- Carries a 210 mm wide aluminium machine base at a support point and sets its height.
- Datum: centre of the top face, x along the base. Four M16 studs hold it from below, at x = −170 and +170, y = ±95 mm. At the two end supports the first pair is at x = −110.
- The base lies on a 1 mm slide sheet, 340 × 254 mm. Two clamps, 340 mm long and 22 mm wide, hold it down along its sides, each by one M6 screw at x = 0, y = ±114.
- At one support, two dowels at x = 0, y = ±87 pin the base. They are slotted spring pins, 6 × 20 mm, and sit 9.5 mm deep in this piece. They take 6.6 kN along x in a crash.
- About 700 N down, in a dry hall.
- 140 a year.

This piece is the height reference for the base, so it is milled on both faces from 6061 plate and then anodised.

At 385 × 270 mm it holds the whole slide sheet and both clamps. The length also shortens the free span of the base to the next support.

The 25 mm thickness comes from the threads. The studs screw straight into the aluminium and end 2 mm below its top, which gives 23 mm of thread, about 1.4 diameters. The M6 clamp threads are blind, 14 mm deep.

All six stud positions and both dowel holes are in every saddle, so one piece serves the ends, the middle and the rest. In the crash each dowel brings 3.3 kN. Over 6 mm by 9.5 mm of depth that is 58 MPa of bearing pressure on average. But the load comes in across the 1 mm slide sheet and tips the pin, so at the hole's mouth the pressure reaches 3300 × (6 × 0.5 + 4 × 9.5) / (6 × 9.5²), about 250 MPa. 6061-T6 yields in bearing at some 385 MPa, so it holds, with a margin of about 1.5. The dowel holes are reamed and the spring pins fill them, so that the base has no play.

The part in CadQuery (millimetres):

```python
"""Saddle. The origin is the centre of the underside; the brief's datum, the top face, is at z = 25."""

import cadquery as cq

SIDES = (-1, 1)
DOWEL_D, DOWEL_L = 6, 20  # shut in between two blind holes
STUD_D = 16
STUD_X = 170
STUD_END_X = 110
STUD_Y = 95
SADDLE_L, SADDLE_W, SADDLE_T = 385, 270, 25
TOE_SCREW_Y = 9
TOE_THREAD_D, TOE_THREAD_DEPTH = 6, 14
TOE_PILOT_D, TOE_PILOT_DEPTH = 5, 17
ANCHOR_DOWEL_Y = 87
BASE_W = 210
SIDE = BASE_W / 2

STUD_SPOTS = [(x, side * STUD_Y) for x in (-STUD_X, -STUD_END_X, STUD_X) for side in SIDES]
TOE_SPOTS = [(0, side * (SIDE + TOE_SCREW_Y)) for side in SIDES]
ANCHOR_DOWEL_SPOTS = [(0, side * ANCHOR_DOWEL_Y) for side in SIDES]

saddle = (
    cq.Workplane("XY")
    .rect(SADDLE_L, SADDLE_W)
    .extrude(SADDLE_T)
    .edges("|Z")
    .fillet(3)
    .faces(">Z")
    .workplane(origin=(0, 0, SADDLE_T))
    # studs
    .pushPoints(STUD_SPOTS)
    .hole(STUD_D)
    # toe clamps
    .pushPoints(TOE_SPOTS)
    .cboreHole(TOE_PILOT_D, TOE_THREAD_D, TOE_THREAD_DEPTH, TOE_PILOT_DEPTH)
    # anchor dowels
    .pushPoints(ANCHOR_DOWEL_SPOTS)
    .hole(DOWEL_D, DOWEL_L / 2 + 0.5)
)

result = saddle
```
